The rear bracket of a small servo motor holds the rear bearing and carries the encoder. Its front face meets a 27.4 mm square body with a 24 mm recess, 1.9 mm deep. From that face rearward, a 5 × 13 × 4 mm bearing lies from -0.25 to 3.75 mm; its outer ring is 10.8 mm inside. It takes 12 N sideways and 104 N rearward. On a 17.8 mm circle at 30°, 150° and 270°, M1.6 screws enter 2.7 mm from the front and 2.8 mm from the rear. The front ones hold a spring retainer, 21.2 mm across and 0.3 mm thick, whose three tongues clamp the bearing. At the rear the encoder's carrier brings a 10.7 mm spigot, 1.2 mm long, and a 1.2 mm peg, 0.9 mm long, at 0° on the same circle. Four M2 screws at 22.6 × 13.6 mm hold a cover 28.8 mm wide. M2 tie screws pass at 135° and 315° on a 32 mm circle, and a 2 mm hex key at 45° and 225° on a 33 mm one. Angles run anticlockwise from the right, seen from the rear. Yearly need: 20,000.

Two sets of M1.6 screws share three holes from opposite sides and need 5.5 mm between them, so I make the bracket 6 mm thick and tap right through. It is die-cast in A380, then machined where it locates.

The bearing seat is 13.01 mm and 3.75 mm deep, so the bearing stands 0.25 mm proud for its clamp. Behind it a shoulder 2.25 mm thick bears on the outer ring only. Its 10.8 mm bore also centres the carrier's spigot, so bearing and encoder share one axis. A 1.25 mm hole takes the peg.

Spigot, front face and seat are turned in one clamping. The spigot is 23.96 mm outside, 21.6 mm inside and 1.4 mm long.

Three curved pockets, 3 mm deep, thin the casting between the screws and leave 1.7 mm round the seat. Two corners are cut away for the key, and the sides step out by 0.4 mm to meet the wider cover.

The part in CadQuery (millimetres):

```python
"""Rear bracket."""

import math
import cadquery as cq

CORNER_R = 2
MOUNT_ANGLES = (45, 225)
TIE_PCD, TIE_ANGLES = 32, (135, 315)  # two M2 tie screws on one diagonal
SPIGOT_H = 1.4
SPIGOT_PLAY = 0.04  # turned spigots in bored recesses
EDGE = 0.3  # lead-in chamfers
M2, M2_CLEAR = 2, 2.2
M16 = 1.6
REAR_BEARING = (5, 13, 4, 7.6)  # 695, clamped in the bracket
SEAT_D = 13.01  # H7
SHOULDER_D = 10.8  # bears on the outer ring only
BODY_REAR = 27.4  # across the body's flats, where it meets the bracket
RELIEF_REAR = (33.6, 2.25)
LIP_R = 0.3
BRACKET_T = 6
BRACKET_REAR = 27.7
BRACKET_RELIEF = (34.4, 2)
STEP_Y, STEP_FOOT, STEP_OUT = 5.2, 9.4, 0.4  # the sides step out to meet the wider cover
REGISTER_D, REGISTER_ID = 24, 21.6
POCKET_SPAN, POCKET_ARC, POCKET_H = (8.2, 10.4), 60, 3
INNER_PCD, INNER_ANGLES = 17.8, (30, 150, 270)  # retainer screws from the front, carrier screws from the rear
RETAINER_NIP = 0.25  # the bearing stands proud of its seat and springs the retainer's tongues with 75 N, or 30 N if it is 0.12 narrow and the seat 0.03 deep
POST_ANGLES = (90, 210, 330)
PEG_ANGLES = (0, 180)
PEG_H = 0.9
PEG_HOLE_D = 1.25
COVER_SCREW_PITCH = (22.6, 13.6)


def polar(radius, angle):
    return radius * math.cos(math.radians(angle)), radius * math.sin(math.radians(angle))


def on_circle(diameter, angles):
    return [polar(diameter / 2, angle) for angle in angles]


def corners(pitch):
    return [(i * pitch[0] / 2, j * pitch[1] / 2) for i, j in ((1, 1), (-1, 1), (-1, -1), (1, -1))]


def half_section(points):
    """The section of a round piece, from (diameter, z) pairs."""
    return cq.Workplane("XZ").polyline([(d / 2, z) for d, z in points]).close()


TIE_HOLES = on_circle(TIE_PCD, TIE_ANGLES)
INNER_HOLES = on_circle(INNER_PCD, INNER_ANGLES)
COVER_HOLES = corners(COVER_SCREW_PITCH)
PEGS = on_circle(INNER_PCD, PEG_ANGLES)


def frame_section(across, relief, z):
    """The square section with a channel in each corner behind a mounting hole."""
    return (
        cq.Sketch()
        .rect(across, across)
        .vertices()
        .fillet(CORNER_R)
        .reset()
        .parray(relief[0] / 2, MOUNT_ANGLES[0], 360, len(MOUNT_ANGLES))
        .circle(relief[1], mode="s")
        .reset()
        .vertices(">(1,1,0) or <(1,1,0)")
        .fillet(LIP_R)
        .reset()
        .moved(cq.Location((0, 0, z)))
    )


def bracket_blank():
    """The bracket's drafted outline."""
    ends = ((BODY_REAR, RELIEF_REAR, 0, 0), (BRACKET_REAR, BRACKET_RELIEF, BRACKET_T, 0.2))
    blank = (
        cq.Workplane("XY")
        .placeSketch(*[frame_section(across, relief, z) for across, relief, z, _ in ends])
        .loft(ruled=True)
    )
    sections = []
    for across, _, z, more in ends:
        inner, outer = across / 2 - STEP_OUT, across / 2 + STEP_OUT
        points = [
            (inner, -STEP_Y - 2 * STEP_OUT - more),
            (outer, -STEP_Y - more),
            (outer, STEP_FOOT - STEP_OUT + more),
            (inner, STEP_FOOT + STEP_OUT + more),
        ]
        sections.append(cq.Sketch().polygon(points + points[:1]).moved(cq.Location((0, 0, z))))
    step = cq.Workplane("XY").placeSketch(*sections).loft(ruled=True)
    return blank.union(step).union(step.rotate((0, 0, 0), (0, 0, 1), 180))


def bracket_pockets():
    inner, outer = POCKET_SPAN
    pockets = cq.Workplane("XY")
    for angle in POST_ANGLES:
        start, end = angle - POCKET_ARC / 2, angle + POCKET_ARC / 2
        pockets = (
            pockets.moveTo(*polar(outer, start))
            .threePointArc(polar(outer, angle), polar(outer, end))
            .tangentArcPoint(polar(inner, end), relative=False)
            .threePointArc(polar(inner, angle), polar(inner, start))
            .tangentArcPoint(polar(outer, start), relative=False)
            .close()
        )
    return pockets.extrude(POCKET_H, taper=5)


spigot, seat = REGISTER_D - SPIGOT_PLAY, REAR_BEARING[2] - RETAINER_NIP
bracket = (
    bracket_blank()
    .union(half_section([(REGISTER_ID, 0), (REGISTER_ID, -SPIGOT_H), (spigot - 2 * EDGE, -SPIGOT_H), (spigot, EDGE - SPIGOT_H), (spigot, 0)]).revolve(360, (0, 0), (0, 1)))
    .cut(half_section([(0, 0), (SEAT_D + 2 * EDGE, 0), (SEAT_D, EDGE), (SEAT_D, seat), (SHOULDER_D, seat), (SHOULDER_D, BRACKET_T), (0, BRACKET_T)]).revolve(360, (0, 0), (0, 1)))
    .cut(bracket_pockets())
)
for holes, d in ((TIE_HOLES, M2_CLEAR), (COVER_HOLES, M2), (INNER_HOLES, M16)):
    bracket = bracket.cut(cq.Workplane("XY").pushPoints(holes).circle(d / 2).extrude(BRACKET_T))
bracket = bracket.cut(
    cq.Workplane("XY", origin=(*PEGS[0], BRACKET_T)).circle(PEG_HOLE_D / 2).extrude(-(PEG_H + EDGE))
)

result = bracket
```
